The deck closes the top of a laboratory shaker's housing and keeps spilt liquid from the drive below.

Datum: middle of the housing; z = 0 on top of its rim.

- The welded rim surrounds an opening of 282 x 287 mm; outside, the housing measures 350 x 355 mm.
- M3 nuts, 1.5 mm high, stand on the rim at x = ±151.5 with y = -110, 0, 110, and at y = ±154 with x = -110, 0, 110.
- Foam tape, 6 x 2 mm, lies round the opening.
- Four moving posts pass at (±110, ±110) through push-in grommets made for a 40 mm hole in thin sheet.
- The moving table's skirt passes at z = 6; its outer face stays at least 160 mm from the middle.
- Needs an M4 earth stud near (-65, 134).
- Wiped with water and ethanol. 1,000 needed yearly.

Liquid should run outward, so the deck lies on top of the rim and not inside it. It is one flat sheet of 314 x 319 mm. That covers the nuts by 5.5 mm beyond their centres, and its edge stays inside the skirt's outer face throughout the swing.

The grommets ask for thin sheet; I take 1.2 mm. Resting on the nuts, the deck squeezes the foam from 2 to 1.5 mm and its top lies at 2.7 mm. Button heads of 1.65 mm then reach 4.35 mm and pass under the skirt.

DC01 is laser-cut and powder-coated, with the earth stud's place masked. The twelve screw holes are 4 mm for M3, which gives 0.5 mm a side for the spread of nuts in a welded rim. Corners are rounded to 4 mm.

The model, in build123d:

```python
"""Deck; z = 0 is its underside, 1.5 mm above the top of the rim."""

from build123d import *

STUD_D = 4


def corners(x, y):
    return [(-x, -y), (x, -y), (x, y), (-x, y)]


BODY_T = 1.2
DECK_SIZE, DECK_R, POST_HOLE = (314, 319), 4, 40
DECK_SCREWS = [at for n in (-110, 0, 110) for side in (-1, 1) for at in ((side * 151.5, n), (n, side * 154))]
DECK_EARTH = (-65, 134)
POST_XY = 110
POSTS = corners(POST_XY, POST_XY)


def plate(size, t, radius, holes=(), hole_d=3.4):
    with BuildPart() as part:
        with BuildSketch():
            RectangleRounded(*size, radius)
            for at in holes:
                with Locations(at):
                    Circle(hole_d / 2, mode=Mode.SUBTRACT)
        extrude(amount=t)
    return part.part


with BuildPart() as part:
    add(plate(DECK_SIZE, BODY_T, DECK_R, DECK_SCREWS, 4))
    with Locations(POSTS):
        Hole(POST_HOLE / 2)
    with Locations(DECK_EARTH):
        Hole(STUD_D / 2)

result = part.part
```
